Design the body of a removable battery pack for a toy, 20,000 a year. A separate cap closes one end.

Datum: the pack's centre; z along the cells, y outward from the toy, x across.
- Four AAA cells, up to 10.5 × 44.5 mm, stand two by two at 11.5 mm pitch. The closed end's contact plates seat at z = −26.
- The cap meets the body at z = 20.7, outline 27.8 × 26 mm. Its M2 screw runs on the centre line into a brass insert, 3 mm across under its knurl and 4 long.
- The toy's bay is 55.6 × 28.2 mm at its rim, y = 3. Supports at z = 12 and −12 touch the pack at y = −12.9 and −12.7, and the floor is at −16.
- Two springs in the floor press on 5.8 mm square terminals at z = ±6. Loose metal must not bridge these. A resettable fuse that holds 1.2 A, a strap of 5 × 20 × 1 mm, lies inside along the wall at the plus terminal.
- Beads 15 mm long stand 0.75 mm out of the bay's long walls at y = −1. They hold the pack until a finger pulls it out with up to 30 N.

The cells fix the inside, so the insert has to go in the gap between them. With cells of 10.5 mm, a radius of 11.5/√2 − 5.25 = 2.88 mm is free there. A post of 5.7 mm diameter fits, and keeps about 0.95 mm of wall round the insert's hole at its top. Slim ribs centre the cells.

The body is injection moulded in ABS: a tub 48.2 mm deep with 1.4 mm walls and a 2.3 mm end. Its walls lean 0.6 degrees so that it leaves the long core. A post that is solid below the insert's hole would be up to 5.7 mm thick, four times the walls, so it would sink, hold voids and slow the cycle. The post is therefore cored from the closed end by a pin 3 mm across at its root, which leans 0.5 degrees. The pin is over 40 mm long and only 2.3 mm across at its tip, so the melt would bend it if it stood free. It runs on to z = 14.8, where a cone on its tip seats in the end of the core that forms the insert's hole. That leaves about 1.4 mm of wall round the pin, and a hole right through to the insert.

Grooves 2.2 mm wide take the bay's beads. They get shallower toward the cap, so the beads' ends at z = 7.5 set their depth: the beads reach in to 13.35 mm from the middle, and the grooves' floors lie at 13.30 mm, which clears them by 0.05 mm. Grooves 0.15 mm shallower would run into the beads by 0.1 mm there. At least 0.75 mm of wall is left. A loop on the closed end stands over the bay's rim, where a finger can lever the pack out.

The terminals sit in pockets on a 0.5 mm pad. Between them a rib stands 1.4 mm high, so a straight piece of metal can't touch both. A chain or a bent clip still can, so the part as drawn misses the brief. To meet it, the pack needs a cover that clips into the bead grooves and hides both terminals while the pack is out of the toy; it must be as long as the pack, too big for a child to swallow. The fuse ahead of the plus terminal doesn't keep metal off, it only limits the current then, and the pack must not be built without it. Slides form the loop's eye, the shallow finger pads on the front edges and these pockets.

The part in FreeCAD (millimetres):

```python
"""Battery case."""

import FreeCAD as App
import Part
from FreeCAD import Vector
from math import radians, tan

DRAFT = 0.6
BEAD_L = 16
BEAD_Z = 18
TERMINAL_X, TERMINAL_PAD, TERMINAL_SUNK = 6, 0.5, 0.15  # two springs in the bay's floor press on two plates under the case
CASE_L, CASE_H, CASE_D, CASE_R, CASE_WALL, CASE_END = 55, 27.8, 26, 3.5, 1.4, 2.3
CASE_SEAM, CASE_OUT = 20.7, 19  # the seam along the case; the case's middle, counted outward like BEAD_Z from the toy's face behind the bay
GRIP_W, GRIP_INNER, GRIP_DEPTH, GRIP_END = 15.6, 4.2, 0.25, 2
LOOP_L, LOOP_OUT, LOOP_Y = 16, 3.3, (7.5, 10)
CELL_PITCH = 11.5
CONTACT_W = 5.8
CONTACT_T = 0.4
CONTACT_SUNK = 0.8
CONTACT_Z = CASE_L / 2 - CASE_END + CONTACT_SUNK
CASE_POST_D, CELL_RIBS = 5.7, 11  # post and ribs clear cells of 10.5
POST_CORE_D = 3  # at the closed end; it leaves the post a wall as thick as the case's
RING_T = 0.4
INSERT_D, INSERT_L, INSERT_TOP = 3, 4, CASE_SEAM - RING_T  # heat-set insert M2 x 4
TAG_W = 2
X_AXIS, Y_AXIS, Z_AXIS = Vector(1, 0, 0), Vector(0, 1, 0), Vector(0, 0, 1)


def drawn_in(depth):
    """How far a drafted wall moves in over that depth."""
    return depth * tan(radians(DRAFT))


def outline(w, d, z, at=(0, 0), r=0):
    """A rectangle at height z, with rounded corners if r is given."""
    x0, x1 = at[0] - w / 2, at[0] + w / 2
    y0, y1 = at[1] - d / 2, at[1] + d / 2
    if not r:
        return Part.makePolygon([Vector(x0, y0, z), Vector(x1, y0, z), Vector(x1, y1, z), Vector(x0, y1, z), Vector(x0, y0, z)])
    return Part.Wire([
        Part.makeLine(Vector(x0 + r, y0, z), Vector(x1 - r, y0, z)),
        Part.makeCircle(r, Vector(x1 - r, y0 + r, z), Z_AXIS, 270, 360),
        Part.makeLine(Vector(x1, y0 + r, z), Vector(x1, y1 - r, z)),
        Part.makeCircle(r, Vector(x1 - r, y1 - r, z), Z_AXIS, 0, 90),
        Part.makeLine(Vector(x1 - r, y1, z), Vector(x0 + r, y1, z)),
        Part.makeCircle(r, Vector(x0 + r, y1 - r, z), Z_AXIS, 90, 180),
        Part.makeLine(Vector(x0, y1 - r, z), Vector(x0, y0 + r, z)),
        Part.makeCircle(r, Vector(x0 + r, y0 + r, z), Z_AXIS, 180, 270),
    ])


def block(w, d, z0, z1, at=(0, 0), r=0, taper=DRAFT):
    """A box that is w x d at z0 and narrows toward z1."""
    inset = abs(z1 - z0) * tan(radians(taper))
    foot = outline(w, d, z0, at, r)
    tip = outline(w - 2 * inset, d - 2 * inset, z1, at, r - inset if r else 0)
    return Part.makeLoft([foot, tip], True, True)


def edges_at(shape, z):
    """The edges that lie at height z."""
    return [e for e in shape.Edges if all(abs(v.Z - z) < 1e-5 for v in e.Vertexes)]


def hollow(w, d, z0, z1, floor_r, at=(0, 0), r=0):
    """The room in a shell, open at z0, with a rounded corner all round its floor at z1."""
    room = block(w, d, z0, z1, at, r)
    return room.makeFillet(floor_r, edges_at(room, z1))


def post(d, z0, z1, taper=DRAFT):
    """A round boss or hole that is d across at z0 and narrows toward z1."""
    tip = d / 2 - abs(z1 - z0) * tan(radians(taper))
    return Part.makeCone(d / 2, tip, abs(z1 - z0), Vector(0, 0, z0), Vector(0, 0, z1 - z0))


def contact_pocket(cells, z0, z1):
    """A little narrower than the contact, whose barbs bite into it; the barbs are left undrawn"""
    return block(CONTACT_W + (cells - 1) * CELL_PITCH - 0.08, CONTACT_W - 0.08, z0, z1, taper=0)


HALF_CELL = CELL_PITCH / 2
CASE_CONTACTS = [(Vector(0, HALF_CELL, 0), 2), (Vector(-HALF_CELL, -HALF_CELL, 0), 1), (Vector(HALF_CELL, -HALF_CELL, 0), 1)]


def case_room(end):
    """The inside of the case (end -1) or of its cap (end 1)."""
    return hollow(CASE_H - 2 * CASE_WALL, CASE_D - 2 * CASE_WALL, CASE_SEAM, end * (CASE_L / 2 - CASE_END), CASE_WALL / 2, r=CASE_R - CASE_WALL)


UNDERSIDE = App.Placement(Vector(0, drawn_in(CASE_SEAM) - CASE_D / 2, 0), App.Rotation(X_AXIS, 90 + DRAFT))
TERMINALS = [UNDERSIDE * App.Placement(Vector(0, side * TERMINAL_X, -TERMINAL_SUNK), App.Rotation()) for side in (-1, 1)]  # plus and minus
TAG_Y = (CONTACT_W - CONTACT_T) / 2


def terminal_cuts():
    """A pocket for each terminal, and a slot for its tag"""
    cuts = []
    for place in TERMINALS:
        for cut in (contact_pocket(1, 0, 1), block(TAG_W + 0.2, CONTACT_T + 0.3, 1, -CASE_WALL, (0, TAG_Y), taper=0)):
            cuts.append(cut.transformed(place.toMatrix()))
    return cuts


def finger_pads():
    """Two shallow pads that run round the case's front edges."""
    core = block(CASE_H - 2 * GRIP_DEPTH, CASE_D - 2 * GRIP_DEPTH, CASE_SEAM, -CASE_L / 2, r=CASE_R - GRIP_DEPTH)
    pads = []
    for side in (-1, 1):
        pad = block(CASE_H / 2, GRIP_W, CASE_D / 2 + 1, GRIP_END, (side * (GRIP_INNER + CASE_H / 4), 0), r=0.6)
        pads.append(pad.rotated(Vector(0, 0, 0), X_AXIS, -90).cut(core))
    return pads


end, floor = -CASE_L / 2, -CASE_L / 2 + CASE_END
case = block(CASE_H, CASE_D, CASE_SEAM, end, r=CASE_R)
case = case.makeFillet(1, edges_at(case, end))
for length, high in ((2 * TERMINAL_X + CONTACT_W + 3, TERMINAL_PAD), (1.2, 1.4)):  # a pad, and a rib so that no straight metal can bridge the terminals
    pad = block(CONTACT_W + 3, length, -0.3, high, taper=3)
    case = case.fuse(pad.transformed(UNDERSIDE.toMatrix())).removeSplitter()
case = case.cut([case_room(-1), *finger_pads(), *terminal_cuts()]).removeSplitter()

# the loop by which a finger pulls it out
loop = block(LOOP_L, LOOP_OUT + 1, LOOP_Y[0], LOOP_Y[1], r=0.9, taper=0)
loop = loop.rotated(Vector(0, 0, 0), X_AXIS, -90).translated(Vector(0, 0, end - LOOP_OUT / 2 + 0.5))
loop = loop.cut(Part.makeBox(LOOP_L - 2.8, LOOP_Y[1] - LOOP_Y[0], 2, Vector(1.4 - LOOP_L / 2, LOOP_Y[0], end - 2)))
case = case.fuse(loop).removeSplitter()

grooves, ribs = [], []
for side in (-1, 1):  # grooves for the bay's beads and ribs that centre the cells
    place = App.Placement(Vector(side * (CASE_H / 2 - drawn_in(CASE_SEAM)), BEAD_Z - CASE_OUT + 0.35, 0), App.Rotation(Y_AXIS, side * DRAFT))
    groove = block(1.3, 2.2, end - 1, BEAD_L / 2 + 1, taper=0.3)  # the floor clears the beads by 0.05 at their ends toward the cap
    grooves.append(groove.transformed(place.toMatrix()))
    for y in (-HALF_CELL, HALF_CELL):
        ribs.append(block(2, 1.6, floor, CASE_SEAM - 6, (side * (CELL_RIBS + 1), y), taper=0.5))
        ribs.append(block(1.6, 1.2, floor, CASE_SEAM - 6, (y, side * (CELL_RIBS + 0.6)), taper=0.5))
case = case.cut(grooves)
case = case.multiFuse(ribs + [post(CASE_POST_D, floor, INSERT_TOP, taper=0.5)]).removeSplitter()
case = case.cut(post(INSERT_D, INSERT_TOP, INSERT_TOP - INSERT_L - 1.5))
case = case.cut(post(POST_CORE_D, end, INSERT_TOP - INSERT_L, taper=0.5))  # cores the post, and opens into the insert's hole
for place, cells in CASE_CONTACTS:
    case = case.cut(contact_pocket(cells, floor, -CONTACT_Z).translated(place))

result = case.removeSplitter()
Part.show(result)
```
